The front end of a shuttle's lead screw needs a bearing that is also the shuttle's end stop, 500 a year, inside a plate stacker where spills may drip. Take the floor under the screw's axis, in the plane where the shuttle must stop, as the datum: the axis is 48 mm up, the screw ends in a 5 mm journal that reaches 6 mm in front of the plane and runs in a flanged plastic bush of 7 mm outside, and the shuttle's edge arrives from behind at 24 to 29 mm height, with about 230 N if the drive stalls, an estimate still to be tested. A home sensor, M5 x 0.5, must point rearward 19 mm left of the axis and 32.5 mm up, the guide rail starts 2 mm behind the plane, and a push button's body fills the space more than 26.5 mm to the left, from 8.5 mm in front of it.

Bush, stop and sensor all sit in one upright plane, so a simple angle does the work: 3 mm 5052 sheet, laser-cut, bent once and anodised. The bush's hole and the sensor's thread are made in a jig after bending, which keeps the bend's tolerance out of the screw's height.

The foot points forward, because the rail begins 2 mm behind the upright. Two M4 screws hold it, 20 mm in front of the stop face.

A stalled shuttle pushes 25 mm above the middle of the foot's thickness. The weakest section is across the two screw holes, where 35 of the 44 mm remain: 230 x 25 / (35 x 3² / 6) = 110 MPa. 5052-H32 yields at about 190 MPa, so 3 mm is enough without a gusset.

The upright is 60 mm high. It reaches 26 mm to the left of the screw, to hold the sensor and its lock nut, and the foot, which is as wide, passes the button 0.5 mm away; to the right 18 mm suffice.

The part in FreeCAD (millimetres):

```python
"""Bearing bracket. x counts to the right, y rearward and z up; the brief's datum is at (-46, 54, 34)."""

import math

import FreeCAD as App
import Part
from FreeCAD import Vector

BOTH = (-1, 1)
HEAD = {5: 8.5}  # across an ISO 4762 head
PLAIN_BUSH = 7
Y_ARM = 89  # middle of the shuttle at its front station
SIDE_T = 3  # the bracket's sheet
FLOOR_Z1 = 34  # the floor
RAIL_X = -46
RAIL_H = 24
BLOCK_HOLES = (19, 15)
OVERRUN = 2
SHUTTLE_Z1, SHUTTLE_HALF, Y_SCREW_Z = FLOOR_Z1 + RAIL_H + 5, 33, 82
Y_STOP = Y_ARM - OVERRUN - SHUTTLE_HALF
SENSOR = 5
SENSOR_GAP = 0.4
SENSOR_L = 25

REAR, DOWN = Vector(0, 1, 0), Vector(0, 0, -1)
END_BUSH = Vector(RAIL_X, Y_STOP, Y_SCREW_Z)
Y_SENSOR = Vector(RAIL_X - BLOCK_HOLES[0], Y_STOP + SHUTTLE_HALF - BLOCK_HOLES[1] - HEAD[5] / 2 - SENSOR_GAP, SHUTTLE_Z1 + 3.5)  # faces a screw's head
BRACKET_SCREWS = [Vector(RAIL_X + i * 11, Y_STOP - 20, FLOOR_Z1 + SIDE_T) for i in BOTH]
BRACKET_SCREW_L = 10
CLEARANCE = {4: 4.5}


def drill(point, way, d, depth):
    return Part.makeCylinder(d / 2, depth, point, way)


def bracket(left, right, top):
    """Sheet that is bent with an inner radius of one thickness."""
    x = RAIL_X - left
    y_end = Y_STOP - SIDE_T / 2 - 26
    r_in, r_out = SIDE_T, 2 * SIDE_T
    yc, zc = Y_STOP - r_out, FLOOR_Z1 + r_out  # centre of the bend

    def p(y, z):
        return Vector(x, y, z)

    def bend(r):
        s = r * math.sqrt(0.5)
        return Part.Arc(p(yc + r, zc), p(yc + s, zc - s), p(yc, zc - r)).toShape()

    profile = Part.Wire([
        Part.makeLine(p(yc + r_out, top), p(yc + r_out, zc)),
        bend(r_out),
        Part.makeLine(p(yc, zc - r_out), p(y_end, zc - r_out)),
        Part.makeLine(p(y_end, zc - r_out), p(y_end, zc - r_in)),
        Part.makeLine(p(y_end, zc - r_in), p(yc, zc - r_in)),
        bend(r_in),
        Part.makeLine(p(yc + r_in, zc), p(yc + r_in, top)),
        Part.makeLine(p(yc + r_in, top), p(yc + r_out, top)),
    ])
    return Part.Face(profile).extrude(Vector(left + right, 0, 0))


angle = bracket(26, 18, Y_SCREW_Z + 12)
for point in BRACKET_SCREWS:
    angle = angle.cut(drill(point, DOWN, CLEARANCE[4], BRACKET_SCREW_L))
angle = angle.cut(drill(END_BUSH, -REAR, PLAIN_BUSH, SIDE_T))
angle = angle.cut(drill(Y_SENSOR, -REAR, SENSOR, SENSOR_L))

result = angle
Part.show(result)
```
